- Fixed axle of the idler gear in a robot's swivel drive.
- Datum: underside of the iron housing, heights upward. The lower wall reaches from 0 to 50 mm and the upper wall from 98 to 129 mm; one 25 mm reamed hole runs through both.
- The bought reducer's flange closes the hole at height 0.
- The gear turns on two roller bearings of 20 mm bore, whose inner rings fill heights 61 to 89 mm and must be clamped.
- A sleeve comes down through the upper wall onto the upper ring. It is 25 mm outside and 20 mm inside up to height 111 mm, with a 9 mm hole above that.
- Load: 7 kN sideways at height 75 mm, at the motor's peak torque, in both directions.
- Runs in gear grease. 300 needed yearly.

The post has to carry 7 kN between two walls and clamp two inner rings. It is turned from 42CrMo4, hardened and tempered, then ground, because both diameters are fits.

The lower 61 mm is 25.04 mm thick, a press fit in the 25 mm hole. Above it a 19.99 mm journal takes the bearings, and the 2.5 mm step between them is the shoulder that the lower ring rests on. The journal ends at 109 mm, 2 mm short of the sleeve's inner end, so the sleeve presses on the rings and not on the post. An M8 thread, 18 mm deep in the top, takes the screw that pulls the sleeve down.

Even with no help from the upper wall, bending at the shoulder is 7 kN × 14 mm = 98 N m, or about 125 MPa on 20 mm. That is low for this steel.

CAD program (CadQuery, mm):

```python
"""Idler post. Z points up from the lower face of the gear's teeth, which is 63 mm above the housing's underside."""

import math
import cadquery as cq

PITCH = 1.25  # M8
S_SEAT = 283
S_GEAR = 347
IDLER_BEARING_BORE, IDLER_BEARING_WIDTH = 20, 14  # two NJ 204, 28 kN each, under 7 kN together at the motor's peak
IDLER_POST_D = 25
S_IDLER_GEARING_Z1 = 24
IDLER_LEVEL = S_GEAR - 1
IDLER_JOURNAL = (IDLER_BEARING_BORE - 0.01) / 2
IDLER_SHANK = (IDLER_POST_D + 0.04) / 2
IDLER_LOW, IDLER_HIGH = (S_IDLER_GEARING_Z1 / 2 + k * IDLER_BEARING_WIDTH for k in (-1, 1))
IDLER_POST_TOP = IDLER_HIGH + 20

TAP_D, TAP_DEPTH = 8, 18
core = round(TAP_D - PITCH + 0.01, 1) / 2
deep = TAP_DEPTH + 3 * PITCH  # how deep the drill's full diameter goes
point = core / math.tan(math.radians(59))

shank = (
    cq.Workplane("XY", origin=(0, 0, S_SEAT - IDLER_LEVEL))
    .circle(IDLER_SHANK)
    .extrude(IDLER_LOW - (S_SEAT - IDLER_LEVEL))
    .faces("<Z or >Z")
    .edges()
    .chamfer(0.5)
)

journal = (
    cq.Workplane("XY", origin=(0, 0, IDLER_LOW))
    .circle(IDLER_JOURNAL)
    .extrude(IDLER_POST_TOP - IDLER_LOW)
    .faces(">Z")
    .edges()
    .chamfer(1)
)

# The metal that the tapped hole takes away
tapped_hole = (
    cq.Workplane("XZ", origin=(0, 0, IDLER_POST_TOP))
    .polyline([
        (0, 0),
        (TAP_D / 2, 0),
        (TAP_D / 2, -TAP_DEPTH),
        (core, -TAP_DEPTH),
        (core, -deep),
        (0, -deep - point),
    ])
    .close()
    .revolve(360, (0, 0, 0), (0, 1, 0))
)

result = shank.union(journal).cut(tapped_hole)
```
